When the small robot backs into the bay of our big one, it presses a lever switch. This part holds that switch upright on the base plate. One is needed.

Datum: the middle of the part's bottom edge, on the base, and its front face. The switch lies on the front face; its body is 30 mm wide and 33 mm high, with M2 holes 12 mm either side of the middle, 16.5 and 43.5 mm up. Two angle brackets also stand against the front face, centred 24.5 mm either side, each with an M3 hole 22.5 mm up. The lever is pushed rearward with up to 5 N, 57 mm above the base. A strip 10 mm high runs along the back at base level, 3 mm behind the front face. Legs stand 52 mm either side, and a shelf passes 65 mm up.

The strip behind leaves 3 mm, so the plate is 3 mm MDF, routed flat with all its holes in one go.

It bends most at the bracket bolts: 5 × (57 - 22.5) = 170 N mm. Over 70 mm of width less two 3.4 mm holes that is 1.8 MPa, a small part of what MDF bears.

The width of 70 mm leaves 10.5 mm outside each bracket bolt. The height of 49 mm covers the switch's body and leaves 5.5 mm above its upper screws. The lever reaches on above the plate, which need not follow it.

The four switch holes are 2.2 mm for M2 bolts, and all six bolts take nuts at the back. Threads cut in MDF this thin would soon strip. The nuts clear the strip, because the lowest bolt is 16.5 mm up.

The part in CadQuery (millimetres):

```python
"""Bay plate. Y is the height above the base; Z = 0 is the back face, and the front face lies at Z = 3."""

import cadquery as cq

THIN = 3
M2_CLEAR = 2.2
M3_CLEAR = 3.4
BASE_TOP = 8
BAY_PLATE_L = 70
BAY_PLATE_H = 49
ANGLE_X = 24.5
ANGLE_HOLE = 22.5
BAY_SWITCH_HOLES = (24, 27)
BAY_SWITCH_Z = 38
SIDES = (-1, 1)
BAY_SWITCH_BOLTS = [(sx * BAY_SWITCH_HOLES[0] / 2, BAY_SWITCH_Z + sz * BAY_SWITCH_HOLES[1] / 2) for sx in SIDES for sz in SIDES]

result = (
    cq.Workplane("XY")
    .box(BAY_PLATE_L, BAY_PLATE_H, THIN, centered=(True, False, False))
    .faces(">Z")
    .workplane(origin=(0, 0, THIN))
    .pushPoints([(s * ANGLE_X, ANGLE_HOLE) for s in SIDES])
    .hole(M3_CLEAR)
    .faces(">Z")
    .workplane(origin=(0, 0, THIN))
    .pushPoints([(x, z - BASE_TOP) for x, z in BAY_SWITCH_BOLTS])
    .hole(M2_CLEAR)
)
```
